Background: steel beams clamp a transformer's coils from above and below. Between each beam and the board plate on a coil's end stand insulating blocks, which pass the force on.
- Distance from plate to beam: 33 mm.
- The beams' flanges offer a ledge 43 mm deep above and 48 mm below.
- Twelve blocks at each end share 20 kN, so each takes about 1.7 kN. They must share it evenly.
- The plate is board with grooves on its far side. The force should be spread as widely as the ledge allows.
- The beam is earthed and the coil is live at 10 kV.
- Mineral oil at up to 105 °C, after drying under vacuum at 120 °C.
- 14,400 a year.

At 14,400 a year the block should be a plain piece of bar with a single saw cut. Densified wood suits: it insulates in oil, takes compression well and comes as planed bar.

Even sharing depends on height. I therefore use bar with a section of 40 × 33 mm and cut it 40 mm long. The 33 mm that matters comes from the planed bar, not from the saw, so blocks from one batch match closely.

The 40 mm square uses nearly all of the 43 mm ledge, with a little left for placing it. The pressure on the board is 1,700 / 1,600 = 1.1 MPa. The block is wider than it is high, so it cannot tip as the clamps are drawn up. It needs no holes or notches.

The part in build123d (millimetres):

```python
"""Press block."""

from build123d import *

CHANNEL_H = 80
TANK_T = 6
FLOOR_Z = CHANNEL_H + TANK_T
CORE_STEPS = ((130, 122), (125, 150), (115, 170), (100, 186), (80, 198), (60, 204))
WINDOW = 372
CORE_W = CORE_STEPS[0][0]
FOOT_T = 12
PAD_T = 2
LOW_CLAMP_Z = FLOOR_Z + FOOT_T
LOW_YOKE_Z = LOW_CLAMP_Z + PAD_T + CORE_W / 2
YOKE_CENTRES = WINDOW + CORE_W
CORE_Z = LOW_YOKE_Z + YOKE_CENTRES / 2
COIL_H = 350
COIL_Z = CORE_Z - COIL_H / 2
LOW_CLAMP_H = 100
PRESS_T = 10
BLOCK_W = 40
BLOCK_H = COIL_Z - PRESS_T - LOW_CLAMP_Z - LOW_CLAMP_H
ON_BASE = (Align.CENTER, Align.CENTER, Align.MIN)
length = BLOCK_W
width = BLOCK_W
height = BLOCK_H

with BuildPart() as piece:
    Box(length, width, height, align=ON_BASE)

result = piece.part
```
